The shell round a submarine's propeller motor, one a year, holds the stator and joins two end bells, and everything aft of it hangs on it. From its aft face, the stator's stack, 270 mm across, lies from 50 to 160 mm; the aft bell enters with a spigot 264 mm across and the forward bell, whose flange seats at 198 mm, with one of 270 mm, each 14 mm long with a 3.5 mm O-ring, and both flanges have 24 holes for M6 on a 285 mm circle. Torque peaks at 350 N m, the fins push sideways with up to 3.4 kN at 105 mm aft of the face, the oil inside stands 0.5 bar above the sea outside, and hoses pass 162 mm from the axis.

Oil balances the sea, so the case needs no pressure wall. Stiffness, threads and true bores decide it. It is turned from 6061 in two chuckings and anodised against sea water.

The outside is 300 mm, 12 mm inside the hoses. The forward bore is 270 mm and takes both the stator and the forward spigot. At 50 mm it steps down to 264 mm, and this 3 mm shoulder stops the stator where it belongs. The stator is bonded in: 350 N m / 0.135 m over π × 270 × 110 mm² is only 0.03 MPa.

The wall is 15 mm at the stator, and the M6 threads run down its middle with 4.5 mm on either side. At the forward joint the fins' moment is 3.4 kN × 0.303 m = 1.03 kN m, which puts 0.6 kN on the worst of 24 screws; the oil adds 0.1 kN. Small cones at both mouths lead the O-rings in.

CAD program (CadQuery, mm):

```python
"""Motor case. z runs forward along the shaft, and the aft face lies at z = 802."""

import cadquery as cq

MOTOR_X = (802, 1000)
MOTOR_R = 150
STATOR_R = 135
STACK_X = (852, 962)
MOTOR_BOLT_R = 142.5
PITCH = {6: 1}
FIT = 0.025
CHAMFER = 0.5


def lead_in(bore_r, z, way, cord):
    """A cone of 20 degrees at the mouth of a bore, wider than the O-ring that enters; the bore runs that way from z. In the order of an anticlockwise profile."""
    return [(bore_r, z + way * 0.8 * cord), (bore_r + 0.3 * cord, z)][::way]


def tapped(body, face, size, thread):
    """Blind, drilled three pitches deeper than the thread."""
    pitch = PITCH[size]
    return (
        body.faces(face)
        .workplane(origin=(0, 0, 0))
        .polarArray(MOTOR_BOLT_R, 7.5, 360, 24)
        .cboreHole(size - pitch, size, thread, thread + 3 * pitch)
    )


CORD_M = 3.5
MOTOR_CASE = [
    *lead_in(STATOR_R - 3, MOTOR_X[0], 1, CORD_M),
    (MOTOR_R, MOTOR_X[0]),
    (MOTOR_R, MOTOR_X[1]),
    *lead_in(STATOR_R + FIT, MOTOR_X[1], -1, CORD_M),
    (STATOR_R + FIT, STACK_X[0]),
    # the shoulder under the stack, with its chamfer
    (STATOR_R - 3 + CHAMFER, STACK_X[0]),
    (STATOR_R - 3, STACK_X[0] - CHAMFER),
]

# the corners on both end faces are chamfered
profile = (
    cq.Sketch()
    .polygon([*MOTOR_CASE, MOTOR_CASE[0]])
    .vertices("<Y or >Y")
    .chamfer(CHAMFER)
    .reset()
)

part = cq.Workplane("XZ").placeSketch(profile).revolve(360, (0, 0, 0), (0, 1, 0))
part = tapped(part, "<Z", 6, 16)
part = tapped(part, ">Z", 6, 16)

result = part
```
